The power switch of a small home robot sits behind its rear wall, and an owner needs something to push with a fingertip; one per robot, 100,000 a year. From the switch's front face, a lever 2 mm wide and 1.5 mm high sticks out 4 mm and slides 2 mm sideways; the wall's inside is 1.8 mm and its outside 3.6 mm from that face. The slot in the wall is 6.5 mm wide, centred on the travel, and reaches 2.3 mm above and 2.6 mm below the lever's centre. The switch is 4.4 mm high and stands on a circuit board, which runs on under the lever almost to the wall, 2.2 mm below the lever's centre. The piece must not fall out through the slot.

A stepped ABS button does this in one moulding. A 4 x 3.8 mm knob passes through the slot with about 0.25 mm to spare at each end of the travel, and stands about 1.8 mm proud of the wall, enough for a fingertip.

Behind the wall is a flange 8.6 mm wide and 1.2 mm thick. It is wider than the slot, so the button can't come out straight, and it covers nearly all of the slot's width at either end of the travel. Flange and 0.3 mm of air at the switch take up 1.5 of the 1.8 mm there. The flange is 4 mm high, which leaves 0.2 mm of air over the circuit board.

The pocket is 0.04 mm smaller than the lever each way and 3.7 mm deep, so the button is simply pushed on. It leaves about 1 mm of wall at the sides and 1.4 mm in front. All steps narrow outward, so a two-plate mould is enough.

The part in FreeCAD (millimetres):

```python
"""Switch cap. Along z from its flange, which slides behind the deck's rear wall."""

import math
import FreeCAD as App
import Part
from FreeCAD import Vector

Z = Vector(0, 0, 1)
KNOB_W = 4
SWITCH_H = 4.4
LEVER = (2, 4, 1.5)


def tan(angle):
    return math.tan(math.radians(angle))


def rounded_rectangle(w, h, r, z):
    """A wire, w (along x) by h, centred on the z axis."""
    x, y = w / 2 - r, h / 2 - r
    centres = [(x, y), (-x, y), (-x, -y), (x, -y)]
    arcs = [
        Part.makeCircle(r, Vector(cx, cy, z), Z, 90 * i, 90 * (i + 1))
        for i, (cx, cy) in enumerate(centres)
    ]
    edges = []
    for i, arc in enumerate(arcs):
        start = arcs[i - 1].Vertexes[-1].Point
        edges += [Part.makeLine(start, arc.Vertexes[0].Point), arc]
    return Part.Wire(edges)


def pad(z, w, h, length, draft, r):
    """A drafted block, w (along x) by h at its start."""
    wires = []
    for level in (0, length):
        less = level * tan(draft)
        wires.append(rounded_rectangle(w - 2 * less, h - 2 * less, r - less, z + level))
    return Part.makeLoft(wires, True, True)


flange = pad(0, 8.6, SWITCH_H - 0.4, 1.2, 1, 0.6)
knob = flange.fuse(pad(1.2, KNOB_W, SWITCH_H - 0.6, 3.9, 1, 0.6)).removeSplitter()

w, h = LEVER[0] - 0.04, LEVER[2] - 0.04
knob = knob.cut(Part.makeBox(w, h, LEVER[1] - 0.3, Vector(-w / 2, -h / 2, 0)))

result = knob
Part.show(result)
```
